Design the arm that carries a shin cuff from the side of the leg round to its front.

Datum: the top of two piers, midway between them; X to the rear, Y inward to the leg, Z along it.
- Piers: each 12.5 × 48, at X ±31.5, with M6 threads at Z ±7.85. The bracket sits tilted by 14° about Y, held by one thread in each pier; all X and Z given below for cuff, reach, limits and force tilt with it. A strut passes 0.5 below the piers' tops.
- Cuff: a boss with its front face at X −63.5 and M5 threads at Y 64, 78 and 92. The cuff must also fit 14 further inward.
- Reach: 20 mm of setting along X.

The calf rests against the inner face through a 6 mm pad, so nothing may stand proud there. Stay within 12 of the piers' tops beside the calf, and behind X −85 at the front. The cuff's 900 N acts along X at its middle, either way, at every hard step. Settings must not shake loose. 100 a year.

The force acts along X, up to 92 mm inward of the piers, so the arm works in bending across its thickness. It is 9.5 thick and 64 high at the front pier, and narrows to 18 at the tip. The stress at Y 20 is 900 × 72 / 963 = 67 MPa. Through the front screw's recess, where 51 of the height keeps its full thickness, it is 900 × 87 / 767 = 102 MPa. The force reverses at every hard step, and 6061-T6 endures only about 97 MPa of reversed stress. So the arm is 7075-T6, milled from plate in four set-ups: that endures about 160, which leaves a factor of 1.6 for the corners.

The arm has no window. If it were 50 high, with a triangular window between two legs that are together 20 high, it would be lighter, but the stress there would be 900 × (92 − 20) / 300 = 216 MPa. 7075-T6 would bear that as a single blow, but not for a life of hard steps.

Two slots, 6.6 wide and with 20 of travel, set the reach. Their spacing, 63 / cos 14° = 64.9, suits the tilted bracket. Recesses 5.5 deep take the M6 heads with wedge-lock washers below the inner face. From the place given, the cuff sets 9 to the rear and 11 to the front. At the front end the heads of the arm's M5 screws stand at X −84.6, which is 0.4 inside the limit. With the slots and the 63° bend 6 further to the rear, the cuff would set 17 to the front, and the heads would stand at X −90.6, 5.6 past the limit.

Ahead of the piers the arm turns 63° inward, and then runs straight inward along the boss. Two M5 holes at Y 78 and 92 match either pair of the boss's three threads, which gives the 14 mm step.

The model, in build123d:

```python
"""Shin bracket. A solid arm from the piers to the front of the shin; its slots set the reach.

Origin midway between the piers' tops, Y inward; X and Z are tilted 14° from the piers' own, along with the bracket.
"""

from math import copysign, cos, radians, sin, tan
from build123d import *

THICK_PLATE = 9.53
CLEARANCE = {2.5: 2.7, 3: 3.4, 4: 4.5, 5: 5.5, 6: 6.6}
PIER_X = 31.5
CUFF_TILT = 14
SHIN_FRONT = -54
SHIN_MIDDLE = 78
SIDE_STEP = 14  # with the boss's other two holes the shell stands so much further in, for a calf 146 wide
BRACKET_T, BRACKET_H, BRACKET_HEEL_H, BRACKET_TIP_H, BRACKET_TIP_END, BRACKET_SINK = 9.5, 64, 26, 18, 8, (10, 4)
BRACKET_HEEL, BRACKET_KNEE, BRACKET_ANGLE, BRACKET_R = 60, -51, 63, 10
BRACKET_TAPER = (22, 72)  # from and to, inward from the seat
REACH, REACH_RECESS = (-9, 11), (13, 5.5)  # the cuff sets so far to the rear and to the front; the screws' heads lie under the bracket's face
DOWN = (Align.CENTER, Align.CENTER, Align.MAX)


def polar(r, angle):
    return Vector(r * cos(radians(angle)), r * sin(radians(angle)))


def top(z, points=((0, 0),)):
    """Places on a face that looks up."""
    return [Location((x, y, z)) for x, y in points]


def facing(origin, way, across=None):
    return Location(Plane(origin, x_dir=across, z_dir=way))


def drill(places, d, depth):
    with Locations(*places):
        Cylinder(d / 2, depth, align=DOWN, mode=Mode.SUBTRACT)


def corner(sketch, x, y):
    return sketch.vertices().sort_by_distance((x, y, 0))[0]


def rounded(points, plane=Plane.XY):
    """A closed outline through corners (x, y) or (x, y, radius)."""
    with BuildSketch(plane) as outline:
        with BuildLine():
            Polyline([p[:2] for p in points], close=True)
        make_face()
        for x, y, r in (p for p in points if len(p) > 2):
            fillet(corner(outline, x, y), r)
    return outline.sketch


def stations(start, heading, t, moves):
    """Points and headings along the middle of a bent strip. A move is a flat's length, or a bend (angle to the left, inside radius)."""
    at, out = Vector(start), []
    for move in moves:
        if isinstance(move, tuple):
            angle, r = move[0], copysign(move[1] + t / 2, move[0])
            centre = at + polar(r, heading + 90)
            out.append([(centre + polar(r, heading + k * angle / 2 - 90), heading + k * angle / 2) for k in range(3)])
        else:
            out.append([(at, heading), (at + polar(move, heading), heading)])
        at, heading = out[-1][-1]
    return out


def strip(start, heading, t, moves, plane=Plane.XY):
    """The edge view of a bent strip."""
    path = stations(start, heading, t, moves)
    with BuildSketch(plane) as edge:
        with BuildLine():
            for stretch in path:
                for side in (-90, 90):
                    (Line if len(stretch) == 2 else ThreePointArc)(*[p + polar(t / 2, h + side) for p, h in stretch])
            for p, h in (path[0][0], path[-1][-1]):
                Line(p + polar(t / 2, h - 90), p + polar(t / 2, h + 90))
        make_face()
    return edge.sketch


SHIN_BOSS_PLACE = facing((SHIN_FRONT, SHIN_MIDDLE, 0), (-1, 0, 0), (0, 0, 1))
SIDE_HOLES = [(0, k * SIDE_STEP) for k in (-1, 0, 1)]
BRACKET_TIP_HOLES = [SHIN_BOSS_PLACE * place for place in top(THICK_PLATE + BRACKET_T, SIDE_HOLES[1:])]
REACH_SLOTS = [[k * PIER_X / cos(radians(CUFF_TILT)) + x for x in REACH] for k in (-1, 1)]

t, turns, end = BRACKET_T, (BRACKET_ANGLE, 90 - BRACKET_ANGLE), SHIN_MIDDLE + SIDE_STEP + BRACKET_TIP_END
first, second = ((BRACKET_R + t / 2) * tan(radians(turn / 2)) for turn in turns)
run = BRACKET_KNEE - SHIN_FRONT + THICK_PLATE + t / 2
slant, tip = run / cos(radians(BRACKET_ANGLE)) - first - second, end - t / 2 - run * tan(radians(BRACKET_ANGLE)) - second
front = [(-1, BRACKET_H / 2), (BRACKET_TAPER[0], BRACKET_H / 2, BRACKET_R), (BRACKET_TAPER[1], BRACKET_TIP_H / 2, BRACKET_R), (end, BRACKET_TIP_H / 2, BRACKET_TIP_END)]
side = [(2 * SHIN_FRONT, BRACKET_H / 2), (REACH_SLOTS[0][1], BRACKET_H / 2, BRACKET_R), (BRACKET_HEEL, BRACKET_HEEL_H / 2, BRACKET_R)]
with BuildPart() as bracket:
    extrude(strip((BRACKET_HEEL, t / 2), 180, t, [BRACKET_HEEL - BRACKET_KNEE - first, (-turns[0], BRACKET_R), slant, (-turns[1], BRACKET_R), tip]), BRACKET_H / 2, both=True)
    for half, plane in ((front, Plane.YZ), (side, Plane.XZ)):
        extrude(rounded([(u, -v, *r) for u, v, *r in half] + half[::-1], plane), end, both=True, mode=Mode.INTERSECT)
    for width, floor in ((CLEARANCE[6], 0), (REACH_RECESS[0], t - REACH_RECESS[1])):
        with BuildSketch(Plane.XZ.offset(-floor)):
            for ends in REACH_SLOTS:
                SlotCenterPoint((sum(ends) / 2, 0), (ends[1], 0), width)
        extrude(amount=-2 * t, mode=Mode.SUBTRACT)
    drill(BRACKET_TIP_HOLES, CLEARANCE[5], t)
    drill(BRACKET_TIP_HOLES, *BRACKET_SINK)

result = bracket.part
```
